- Covers the front and two adjoining sides of a swivelling pick-and-place mechanism.
- Datum: swivel axis, at the base plate's rear face. The two sides are mirror images about the diagonal.
- Each side bears on flats 36 mm from the axis. M3 threads lie 60 and 30 mm along the side from the axis at 6 mm height, and 26.5 mm along at 48.5 mm.
- A rail leaves through both sides, within 17 mm of the axis; that corner stays open.
- Moving parts reach 76.5 mm high near the axis. On the diagonal they reach 65.8 mm at 80 mm radius and 65 mm at the base plate's 84.5 mm rim.
- Switch lamps show through two oval lenses, 44.6 × 7.6 mm, centred 43.5 mm along each side and 25.5 mm from the axis.
- Room: 90 mm high, 45 mm to each side.
- Indoors; no load but handling. 1,000 a year.

At 1,000 a year a folded sheet needs no mould or die of its own. The cover is laser-cut from 2 mm 5052 in one piece, bent and anodised.

Its face lies between 78 and 80 mm, 1.5 mm above the highest moving part. Two side walls fold down with a 4 mm inside radius to the base plate's rear face. They stop 20 mm short of the axis, which leaves the corner open for the rail. Small reliefs end each bend there.

Toward the rim the face bends down by 20° on a 42 mm radius. That stiffens the large flat sheet and brings the edge down to about 66 mm, so less of the rim side stays open.

Six countersunk M3 holes, three in each wall, keep the screw heads flush. Two oval openings of 45 × 8 mm take the lenses with 0.2 mm all round. They come within 2.5 mm of the start of the side bends, less than the two sheet thicknesses, 4 mm, that keep an opening true. So the laser leaves them out, and they are milled after bending and before anodising, with a 1 mm cutter for the 0.7 mm radius at their ends.

The model, in CadQuery:

```python
"""Cover."""

from math import cos, radians, sin, sqrt
import cadquery as cq

WALL = 38  # swivel axis to the outside of either side wall
BASE_T, RIM_R, RIM_END, FLAT_FROM, FLAT_TO, NOSE = 12, 84.5, -21, -69.5, -17, 15
SIDE_SCREWS = (-60, -30)
COVER_SCREW = (-26.5, 48.5)
COVER_T, COVER_FRONT, COVER_BEND, COVER_CORNER, COVER_EAR = 2, 80, 4, -73.5, -36.5
WALL_TO, RELIEF_W, RELIEF_DEPTH = -20, 1, 0.5  # bend relief
CREASE_R, CREASE_ANGLE = 42, 20
COVER_HOLE = 3.9
SINK_3 = 6.72
WINDOW_AT = (-43.5, -25.5)
WINDOW_L = 45
WINDOW_W = 8
SIDE = COVER_T - WALL
CREASE_AT, CREASE_HALF = (RIM_R + RIM_END) / sqrt(2), (RIM_R - RIM_END) / sqrt(2)
CREASE_RUN = (CREASE_R + COVER_T / 2) * sin(radians(CREASE_ANGLE))
FLAP_L = (RIM_R - CREASE_AT - CREASE_RUN) / cos(radians(CREASE_ANGLE))
BEND_AT = SIDE + COVER_BEND


def polar(radius, angle):
    """A point about the swivel axis; the angle counts from -X toward +Y."""
    return (-radius * cos(radians(angle)), radius * sin(radians(angle)))


def circle_point(radius, angle):
    return (radius * cos(radians(angle)), radius * sin(radians(angle)))


def twin(point):
    """The mirror image across the diagonal."""
    return (-point[1], -point[0])


DIAGONAL = (1, 1, 0)
COVER_SCREWS = [*((x, BASE_T / 2) for x in SIDE_SCREWS), COVER_SCREW]


def cover_face():
    """The flat part of the cover, between the crease and the two side bends."""
    rim, corner, wall_end = (-RIM_R, RIM_END), (COVER_CORNER, BEND_AT), (WALL_TO, BEND_AT)
    relief = (WALL_TO, BEND_AT + RELIEF_DEPTH)
    relief_top = (WALL_TO + RELIEF_W / 2, relief[1] + RELIEF_W / 2)
    relief_end = (WALL_TO + RELIEF_W, relief[1])
    ear, flat_end = (WALL_TO + RELIEF_W, COVER_EAR), (FLAT_TO, COVER_EAR)
    return (
        cq.Workplane("XY", origin=(0, 0, COVER_FRONT - COVER_T))
        .moveTo(*rim)
        .lineTo(*corner)
        .lineTo(*wall_end)
        .lineTo(*relief)
        .threePointArc(relief_top, relief_end)
        .lineTo(*ear)
        .lineTo(*flat_end)
        .threePointArc((NOSE, -NOSE), twin(flat_end))
        .lineTo(*twin(ear))
        .lineTo(*twin(relief_end))
        .threePointArc(twin(relief_top), twin(relief))
        .lineTo(*twin(wall_end))
        .lineTo(*twin(corner))
        .lineTo(*twin(rim))
        .close()
        .moveTo(*WINDOW_AT)
        .ellipse(WINDOW_L / 2, WINDOW_W / 2)
        .moveTo(*twin(WINDOW_AT))
        .ellipse(WINDOW_L / 2, WINDOW_W / 2, rotation_angle=90)
        .extrude(COVER_T)
    )


def crease_plane(angle):
    """The cut through the crease at an angle from its start: X along the crease, Y outward, Z onward."""
    onward = cq.Vector(*polar(cos(radians(angle)), 45), -sin(radians(angle)))
    outward = cq.Vector(*polar(sin(radians(angle)), 45), cos(radians(angle)))
    centre = cq.Vector(*polar(CREASE_AT, 45), COVER_FRONT - COVER_T - CREASE_R)
    return cq.Plane(centre + outward * (CREASE_R + COVER_T / 2), outward.cross(onward), onward)


# crease and flap
crease = cq.Solid.makeLoft(
    [
        cq.Workplane(crease_plane(CREASE_ANGLE * k / 4))
        .rect(2 * (CREASE_HALF - CREASE_RUN * k / 4), COVER_T)
        .val()
        for k in range(5)
    ]
)
end, half = crease_plane(CREASE_ANGLE), CREASE_HALF - CREASE_RUN
flap = (
    cq.Workplane(cq.Plane(end.origin, end.xDir * -1, end.yDir))
    .moveTo(-half, 0)
    .threePointArc((0, FLAP_L), (half, 0))
    .close()
    .extrude(COVER_T / 2, both=True)
)

# side walls; the clipped corner runs out through the bend
bend_z, outside = COVER_FRONT - COVER_T - COVER_BEND, COVER_BEND + COVER_T
bend = (
    cq.Workplane("YZ", origin=(COVER_CORNER - 1, BEND_AT, bend_z))
    .moveTo(0, outside)
    .threePointArc(circle_point(outside, 135), (-outside, 0))
    .lineTo(-COVER_BEND, 0)
    .threePointArc(circle_point(COVER_BEND, 135), (0, COVER_BEND))
    .close()
    .extrude(WALL_TO - COVER_CORNER + 1)
)
clip = cq.Solid.makeLoft(
    [
        cq.Workplane(
            cq.Plane(
                (COVER_CORNER + (FLAT_FROM - COVER_CORNER) * k / 6, BEND_AT, bend_z),
                (-1, 0, 0),
                (0, *circle_point(1, 15 * k)),
            )
        )
        .moveTo(0, COVER_BEND / 2)
        .rect(2 * outside, outside, centered=False)
        .val()
        for k in range(-1, 8)
    ]
)
side = cq.Workplane("XY", origin=(FLAT_FROM, -WALL, 0)).box(
    WALL_TO - FLAT_FROM, COVER_T, bend_z, centered=False
)
wall = (
    bend.cut(clip)
    .union(side)
    .copyWorkplane(cq.Workplane("XZ", origin=(0, -WALL, 0)))
    .pushPoints(COVER_SCREWS)
    .cskHole(COVER_HOLE, SINK_3, 90)
)

result = cover_face().union(crease).union(flap).union(wall).union(wall.mirror(DIAGONAL))
```
